The visible middle of a small robot wheel, which should look like a spoked rim. It also has to hold the hub's two halves together: at stall the rollers push them apart with 25 N.

Heights are from the wheel's middle plane, outward. The outer half is a drum with a 52.2 bore and a flat web at 2.5. In the middle stands a boss, 18 across, up to 15. Inside the boss sits an M4 cap screw with a 7 mm head, which must stay reachable with a hex key and come out without removing your part.

The webs of both halves lie together, 5 mm thick in all, with five 3.4 holes on a 27 mm circle, open from behind. The hub's face is at 22.5 and nothing may stand out beyond it. Indoor use, students' hands. 12,000 a year, two-part tool.

Since it has to clamp as well as look right, I give it legs. Five of them, 6 mm across, reach down to the web at 2.5. Tapping screws come from behind through both webs into 2.4 pilots, 9 deep. A 2.9 x 13 screw has over 5 mm of full thread there, plenty for 25 N shared by five.

It is moulded in grey ABS, 52 across for a 0.1 gap all round in the drum. The rim is 10 deep and its face is at 20, inside the hub's. An 18.4 recess in the back clears the boss.

An 8 mm hole through the nave lets the 7 mm screw head pass, so the wheel comes off the axle in one piece.

Five forked spokes leave ten windows. The legs sit where the spokes fork, so the screws pull on solid material. Windows, recess and legs all draw along the axle, with 0.7° of draft. The nave is dished 1.5 below the rim.

The part in CadQuery (millimetres):

```python
"""Wheel centre."""

from math import atan2, cos, degrees, radians, sin, tan
import cadquery as cq

BEAM_LENGTH = 150
SHEET = 2
BOSS_LENGTH = 6.5
LEAD_IN = 0.3
COUPLING_LENGTH = 20.5
COUPLING_GAP = 1.5
HEX_LENGTH = 5.5
WHEEL_THICK = 45
TRACK = 222
DISH_DEPTH = 3
HUB_WEB = 2.5
DRAFT = 0.7
CENTRE_D, CENTRE_DEPTH, CENTRE_RIM, CENTRE_DISH, CENTRE_PLAY = 52, 10, 2.8, 1.5, 0.2
SPOKES, FORK_AT, FORK_SPREAD, STEM_WIDTH, FORK_WIDTH = 5, 12, 17, 3.4, 1.9
STEM_GROOVE, WINDOW_CORNER = 0.8, 0.8
NAVE_D, WHEEL_BORE = 12, 8
HUB_BOSS_D = 18
HUB_SCREW_CIRCLE = 27
SCREW_BOSS_D, SCREW_BOSS_HEIGHT, SCREW_PILOT, SCREW_PILOT_DEPTH = 6, 10.5, 2.4, 9


def polar(radius, angle):
    return cq.Vector(radius * cos(radians(angle)), radius * sin(radians(angle)), 0)


def slope(angle):
    return tan(radians(angle))


FACE_X = BEAM_LENGTH / 2 - SHEET
COUPLING_Z, WHEEL_Z = BOSS_LENGTH + COUPLING_GAP, TRACK / 2 - FACE_X
HEX_FLOOR = WHEEL_Z - COUPLING_Z - COUPLING_LENGTH
HUB_BOSS_TOP = HEX_FLOOR + HEX_LENGTH
HUB_FACE = WHEEL_THICK / 2
CENTRE_FACE = HUB_FACE - DISH_DEPTH + 0.5


def turn(angle):
    return cq.Location((0, 0, 0), (0, 0, 1), angle)


def spoke_windows():
    """The ten openings between five forked spokes."""
    inside = CENTRE_D / 2 - CENTRE_RIM
    fork = polar(inside, FORK_SPREAD) - cq.Vector(FORK_AT, 0, 0)
    bearing = degrees(atan2(fork.y, fork.x))
    stem = FORK_AT + FORK_WIDTH / 2  # ends inside the crotch of the fork
    forks = [
        turn(i * 360 / SPOKES)
        * cq.Location((FORK_AT, 0, 0), (0, 0, 1), side * bearing)
        * cq.Location((inside / 2, 0, 0))
        for i in range(SPOKES)
        for side in (1, -1)
    ]
    return (
        cq.Sketch()
        .push([turn(FORK_SPREAD)])  # the circle's seam falls in a fork
        .circle(inside)
        .reset()
        .circle(NAVE_D / 2, mode="s")
        .parray(stem / 2, 0, 360, SPOKES)
        .rect(stem, STEM_WIDTH, mode="s")
        .reset()
        .push(forks)
        .rect(inside, FORK_WIDTH, mode="s")
        .reset()
        .vertices()
        .fillet(WINDOW_CORNER)
        .reset()
    )


def boss_recess():
    """The room in the back of the wheel centre for the hub's boss."""
    back, radius = CENTRE_FACE - CENTRE_DEPTH, HUB_BOSS_D / 2 + CENTRE_PLAY
    depth = HUB_BOSS_TOP + CENTRE_PLAY - back
    return (
        cq.Workplane("XY", origin=(0, 0, back))
        .circle(radius + depth * slope(DRAFT))
        .extrude(depth, taper=DRAFT)
    )


rim, back, nave_top = CENTRE_D / 2, CENTRE_FACE - CENTRE_DEPTH, CENTRE_FACE - CENTRE_DISH
top = rim - CENTRE_DEPTH * slope(DRAFT)
centre = (
    cq.Workplane("XZ")
    .polyline([
        (WHEEL_BORE / 2, back),
        (rim, back),
        (top, CENTRE_FACE - LEAD_IN),
        (top - LEAD_IN, CENTRE_FACE),
        (rim - CENTRE_RIM - 0.5, CENTRE_FACE),
        (NAVE_D / 2 - 0.5, nave_top),
        (WHEEL_BORE / 2 + CENTRE_DEPTH * slope(DRAFT), nave_top),
    ])
    .close()
    .revolve(360, (0, 0, 0), (0, 1, 0))
    .cut(boss_recess())
)

# The windows narrow from the face towards the back
windows = (
    cq.Workplane(cq.Plane((0, 0, CENTRE_FACE), (1, 0, 0), (0, 0, -1)))
    .placeSketch(spoke_windows())
    .extrude(CENTRE_DEPTH, taper=DRAFT)
)
grooves = (
    cq.Workplane("XY", origin=(0, 0, nave_top - STEM_GROOVE / 2))
    .polarArray((NAVE_D / 2 + FORK_AT) / 2, 0, 360, SPOKES)
    .rect(FORK_AT - NAVE_D / 2, STEM_GROOVE)
    .extrude(CENTRE_DISH + STEM_GROOVE)
)
centre = centre.cut(windows).cut(grooves)

# Legs under the forks take the hub screws
leg, head = back - HUB_WEB, HUB_WEB + SCREW_BOSS_HEIGHT - back
legs = (
    cq.Workplane("XY", origin=(0, 0, HUB_WEB))
    .polarArray(HUB_SCREW_CIRCLE / 2, 0, 360, SPOKES)
    .circle(SCREW_BOSS_D / 2 - leg * slope(DRAFT))
    .extrude(leg, taper=-DRAFT)
)
heads = (
    cq.Workplane("XY", origin=(0, 0, back))
    .polarArray(HUB_SCREW_CIRCLE / 2, 0, 360, SPOKES)
    .circle(SCREW_BOSS_D / 2)
    .extrude(head, taper=DRAFT)
)
pilots = (
    cq.Workplane("XY", origin=(0, 0, HUB_WEB))
    .polarArray(HUB_SCREW_CIRCLE / 2, 0, 360, SPOKES)
    .circle(SCREW_PILOT / 2)
    .extrude(SCREW_PILOT_DEPTH, taper=DRAFT)
)

result = centre.union(legs).union(heads).cut(pilots)
```
